Where the turning wrist of an underwater gripper leaves its barrel, something must fill the ring-shaped gap and keep 2 MPa of water off the bearing. All lengths run outward from the bearing's outer face. The barrel's cap has a 37 mm bore that ends at 9.5 mm. Through it passes a 19.9 mm spindle with an O-ring of 2 mm cord at 5 mm, which wants a 20 mm running surface; a 42 mm collar on the spindle begins at 10 mm.

The bearing is a 6003: its outer ring, 35 mm across, stands still in the cap and may be leaned on, but its inner ring and balls must not be touched. The spindle turns without end at up to 20 rpm, in fresh or salt water. The piece has to come out when the seal is changed. One goes in each gripper, 40 a year.

Acetal gives the moving O-ring a smooth surface that cannot corrode, and at 20 rpm the rubbing speed is only 0.02 m/s. The bush is turned from rod and slides in by hand, so a worn one is cheap to replace.

It is 9.5 mm long, flush with the cap, and leaves 0.5 mm to the spindle's collar. The 20 mm bore is plain, since the spindle carries that ring; a chamfer at the outer end leads it in. Outside, the 36.9 mm diameter has its own groove for a static O-ring, squeezed by 25%.

Water pushes the bush inward with 2 x π/4 x (37² - 20²) = 1.5 kN. No screw is needed, but the force must miss the moving parts of the bearing. The inner face is therefore recessed by 1 mm up to 30 mm diameter and rests on the outer ring and the cap's step alone, at about 6 MPa.

A plain bush couldn't be drawn out properly when the seal is changed: it lies flush in the cap, its squeezed O-ring holds it, and the bearing, 1 mm behind its bore, bars a push from the back. Its outer face therefore has two blind M3 threads, 5 mm deep in holes drilled 6 mm, opposite each other on a 27 mm circle, so that two screws can pull it once the spindle is out. They leave 2 mm of acetal to the running surface and to the O-ring's groove, and 1.7 mm between the drill's point and the recess, so they open no way for the water.

CAD program (CadQuery, mm):

```python
"""Seal bush. z runs outward; the bearing's outer face, from which the brief measures, lies at z = -38."""

import cadquery as cq

COLLAR = -28
WRIST_BEARINGS = (-48, -65)


def section(points):
    """Half section of a turned piece from (diameter, z)."""
    return cq.Workplane("XZ").polyline([(d / 2, z) for d, z in points]).close()


def bore(d, depth, tap, tap_depth):
    """A blind tapped hole: d and depth are the drill's, tap and tap_depth the thread's."""
    points = [(0, 0), (tap, 0), (tap, -tap_depth), (d, -tap_depth), (d, -depth), (0, -depth - 0.3 * d)]
    return section(points).revolve(360, (0, 0, 0), (0, 1, 0))


def seal_groove(d, z, way):
    """Groove for an O-ring of 2 mm cord that seals in a bore of d; z is its middle."""
    return [(d - 0.1, z - way * 1.4), (d - 3, z - way * 1.4), (d - 3, z + way * 1.4), (d - 0.1, z + way * 1.4)]


WRIST_FACE, WRIST_SEAT, WRIST_SEAL, WRIST_RINGS = COLLAR - 0.5, 37, 20, COLLAR - 5  # the water's thrust on the running seal is 630 N at 200 m: a fifth of the 6003's static rating
BUSH_FLOOR = WRIST_BEARINGS[0] + 10
SEAL_BUSH = [(30, BUSH_FLOOR), (WRIST_SEAT - 1.1, BUSH_FLOOR), (WRIST_SEAT - 0.1, BUSH_FLOOR + 0.5)] + seal_groove(WRIST_SEAT, WRIST_RINGS, 1)
SEAL_BUSH += [(WRIST_SEAT - 0.1, WRIST_FACE), (WRIST_SEAL + 1.2, WRIST_FACE), (WRIST_SEAL, WRIST_FACE - 1.2), (WRIST_SEAL, BUSH_FLOOR + 1), (30, BUSH_FLOOR + 1)]
PULL_R = 13.5  # midway between the bore and the groove's floor

part = section(SEAL_BUSH).revolve(360, (0, 0, 0), (0, 1, 0))
for s in (-1, 1):  # M3, for two screws that pull the bush out
    part = part.cut(bore(2.5, 6, 3, 5).translate((s * PULL_R, 0, WRIST_FACE)))

result = part
```
